A model excavator's track is tensioned by a sliding fork, and something must keep the fork from leaving the frame when the belt is off. A cross pin does this. The fork's printed stem is 8 mm square, with a reamed 2.97 mm hole through its middle. The stem runs in a channel 8.6 mm wide. The frame's walls on both sides have slots 3.6 mm high, in which the pin travels 5.5 mm. Measured from the stem's middle, the slots reach 9.3 mm outwards, where a wall closes them but for a narrow gap for a punch, and 10 mm inwards, where they are open. The spring pushes with 27 N when the pin meets the slots' front ends. The pin goes in from the open side and must be removable with a punch. Sand and damp hands; 20 a year.

The pin must stay in the stem, slide in the slots and come out again. I turn it from stainless 303, which machines freely and resists rust in damp sand.

It is 3 mm across for the 2.97 mm hole. A short straight knurl in the middle grips the stem; the smooth ends slide along the frame. A knurl at one end would sit in a slot and hold nothing.

At 18 mm long it reaches 9 mm each way, 0.3 mm short of the closed wall. Each wall gets 4.7 mm of bearing length, so 27 N presses with 27 / (2 × 4.7 × 3) = 1 MPa, little for a printed frame. Both ends have 0.3 mm chamfers, to start the pin in its hole and keep the punched end from burring.

The part in build123d (millimetres):

```python
"""Stop pin. z runs along it from one end, so the stem's middle is at z = 9.

Knurled over 2.5 mm in the middle, where the fork's stem holds it; the knurl is not drawn.
"""

from build123d import *

PIN = 3                                   # the pin's diameter
PIN_CHAMFER = 0.3
AXLE_L = 18


def outline(points):
    """A flat shape through (x, y) corners; a third number rounds that corner."""
    with BuildSketch() as shape:
        Polygon(*[p[:2] for p in points], align=None)
        for x, y, *radius in points:
            if radius:
                fillet(shape.vertices().sort_by_distance((x, y, 0))[0], radius[0])
    return shape.sketch


def turned_part(profile):
    """A solid of revolution about z from (radius, z) corners."""
    with BuildPart() as part:
        revolve(Plane.XZ * outline(profile), Axis.Z)
    return part.part


d = PIN
length = AXLE_L

r, c = d / 2, PIN_CHAMFER

result = turned_part([(0, 0), (r - c, 0), (r, c), (r, length - c), (r - c, length), (0, length)])
```
